- Fixed piston of an SF6 puffer breaker, 3,000 a year. A cylinder of 55 mm bore moves 66.5 mm down over it.
- Heights are from its seat on a carrier, which has an M26 × 1.5 thread, 23 mm deep, and a 29.96 mm pilot bore, 4 mm high.
- An 18 mm tube slides through the middle in two bushes, 20 mm outside and 10 mm long; a slanting rod pushes it sideways. Its 7 mm exhaust holes sink from 75 to 8.5 mm and must open outward after about 22 mm.
- The cylinder's partition comes down to 92.5 mm, its rim outside 43 mm diameter to 87.5 mm.
- Refill disc on top: 41 × 25.5 × 0.5 mm, lifts 1.5 mm under a 25 mm circlip. Relief disc below: 52 × 40.4 × 1.5 mm, opens at 3 bar; its 46 N spring, 18 mm long, rests on a 1.5 mm seat over a 30 mm circlip.
- Guide band: 52 mm inside, 5.4 mm wide.
- Gas load: about 1000 N, estimated.

The piston guides the tube, and it lets gas in on closing and out at 3 bar. All its diameters share one axis, so it is turned from aluminium bar.

The head is 54.4 mm across and carries the band, so metal never rubs the cylinder. Two rings of 16 holes, 3.5 mm wide, pass through it. The inner ring lies under the refill disc. The outer ring opens onto the relief disc: 46 N / 154 mm² = 3 bar. A 40 mm step below the head guides that disc and keeps the rings apart.

The bushes sit at the two ends, 93 mm between centres, to take the rod's side push with little tilt.

Two slots, 14 mm wide, run from 5 to 50 mm. The exhaust holes reach them after 75 − 3.5 − 50 = 21.5 mm and stay open to the end of the stroke. The slotted stem keeps 241 mm², so 1000 N gives only 4 MPa.

The crown ends at 85 mm and its hub at 91 mm, clear of the partition.

The part in build123d (millimetres):

```python
"""Piston."""

from build123d import *

def groove(d, floor, z, width):
    return [(d, z), (floor, z), (floor, z + width), (d, z + width)]


SPIGOT = 14
RELIEF = 3


def spigot(thread, length=SPIGOT):
    """Threaded end with lead-in and relief, under a shoulder at z = 0."""
    return [(thread - 2, -length), (thread, 1 - length), (thread, -RELIEF), (thread - 2.2, -RELIEF), (thread - 2.2, 0)]


CIRCLIP_SLOT = 1.3
HUB_GROOVE = 23.9
JACKET_BORE = 55
STEM_D = 30
STEM_PLAY = 0.08
STEM_THREAD = 26
HEAD_D = JACKET_BORE - 0.6
GUIDE_D = 40
GUIDE_Z = 70
HEAD_Z = 75
CROWN_Z = 85
HUB_D = 25
HUB_TOP = 91
BUSH_D = 20
BAND_Z, BAND_W, BAND_BORE = 77.5, 5.6, JACKET_BORE - 3
DISC_T = 0.5
DISC_LIFT = 1.5
RETAINER_Z = CROWN_Z + DISC_T + DISC_LIFT
PLATE_T = 1.5
COIL_L = 18
COIL_Z = HEAD_Z - PLATE_T - COIL_L
STEM_GROOVE, STEM_CLIP_T = 28.6, 1.5  # DIN 471
STEM_CLIP_Z = COIL_Z - PLATE_T - STEM_CLIP_T
PORT_W, PORT_Z = 14, (5, 50)  # the tube's exhaust holes reach this slot as the arc is drawn
PISTON_STEM = spigot(STEM_THREAD) + [(STEM_D - STEM_PLAY, 0), *groove(STEM_D - STEM_PLAY, STEM_GROOVE, STEM_CLIP_Z, STEM_CLIP_T + 0.1), (STEM_D - STEM_PLAY, GUIDE_Z),
                                     (GUIDE_D, GUIDE_Z, 0.5), (GUIDE_D, HEAD_Z), (HEAD_D, HEAD_Z)]
PISTON_HEAD = [*groove(HEAD_D, BAND_BORE, BAND_Z, BAND_W), (HEAD_D, CROWN_Z, 0.5), (HUB_D, CROWN_Z), *groove(HUB_D, HUB_GROOVE, RETAINER_Z, CIRCLIP_SLOT), (HUB_D, HUB_TOP, 0.5)]
PISTON_IN = [(BUSH_D + 0.7, -SPIGOT), (BUSH_D, 1 - SPIGOT), (BUSH_D, HUB_TOP - 1), (BUSH_D + 0.7, HUB_TOP)]
REFILL_HOLES = (17, 16, 3.5)
RELIEF_HOLES = (23, 16, 3.5)


def outline(rows):
    """A face through the rows' corners, rounded where a row gives a radius."""
    with BuildSketch() as face:
        with BuildLine():
            Polyline(*[row[:2] for row in rows], close=True)
        make_face()
        for u, v, radius in (row for row in rows if len(row) == 3):
            fillet(face.vertices().sort_by_distance((u, v, 0))[0], radius)
    return face.sketch


def section(outside, inside=()):
    """Half section of a turned piece; solid if it has no inside."""
    inside = inside or [(0, outside[0][1]), (0, outside[-1][1])]
    return Plane.XZ * outline([(d / 2, *rest) for d, *rest in [*outside, *inside[::-1]]])


with BuildPart() as piston:
    revolve(section(PISTON_STEM + PISTON_HEAD, PISTON_IN), Axis.Z)
    for radius, count, d in (REFILL_HOLES, RELIEF_HOLES):
        with PolarLocations(radius, count):
            Hole(d / 2)
    with BuildSketch(Plane.YZ):
        with Locations((0, sum(PORT_Z) / 2)):
            SlotOverall(PORT_Z[1] - PORT_Z[0], PORT_W, rotation=90)
    extrude(amount=STEM_D, both=True, mode=Mode.SUBTRACT)

result = piston.part
```
